A rubber seal closes the top of an outdoor 10 kV bushing round its stem. This part surrounds the seal, limits its squeeze and carries the clamping force between metal cap and porcelain.

- Datum: the stem's axis and the porcelain's top face, which is flat over 73 mm diameter. The cap above is flat over 85 mm.
- The stem is 12 mm in diameter.
- The seal fits on the stem. It is 30 mm outside, 11.5 mm in the bore and 5 mm thick when free, and is to be squeezed by a fifth. Rubber keeps its volume, so it needs room to spread.
- The part has to find its own centre, as neither cap nor porcelain has a rim.
- The stem's nut clamps with 4 kN.
- The line may pull sideways with 500 N, 93 mm above the cap's underside.
- Hard porcelain must not be point-loaded.
- Weather from −25 to 40 °C, with oil at up to 100 °C inside.
- 600 pieces a year.

The part's thickness sets the squeeze: 4 mm, a fifth less than the seal's 5 mm. Aramid sheet is firm enough to hold that size, yet gives a little on porcelain where metal would bear on high spots. It also stands the heat.

The outside is 72 mm, just inside the porcelain's flat. The area is about 3,180 mm², so 4 kN presses with about 1.3 MPa. The sideways pull moves the clamping force 500 × 93 / 4,000 = 12 mm off the axis. That is well inside the ring's 36 mm radius, so the cap can't tip over its edge, though the pressure there about doubles.

The window is a 31 mm square with 9 mm corner radii. Its flats centre the ring on the seal with 0.5 mm of play, and its corners take the displaced rubber. The seal has 3,015 mm³, and the window round the stem holds 3,114 mm³. A round 31 mm hole would hold only 2,570 mm³, too little for the rubber.

A steel-rule die cuts outline and window in one stroke.

The part in build123d (millimetres):

```python
"""HV cap stop ring."""

from build123d import *

GASKET_GAP = 4
STOP_PLAY = 1
HV_STEM = 12
HV_CAP_SEAL = (30, HV_STEM - 0.5)
HV_CAP_STOP = (72, 9)  # outside, and radius of the window's corners
size = HV_CAP_STOP
seal = HV_CAP_SEAL

(outside, corner), across = size, seal[0] + STOP_PLAY
with BuildPart() as p:
    with BuildSketch():
        Circle(outside / 2)
        RectangleRounded(across, across, corner, mode=Mode.SUBTRACT)
    extrude(amount=GASKET_GAP)

result = p.part
```
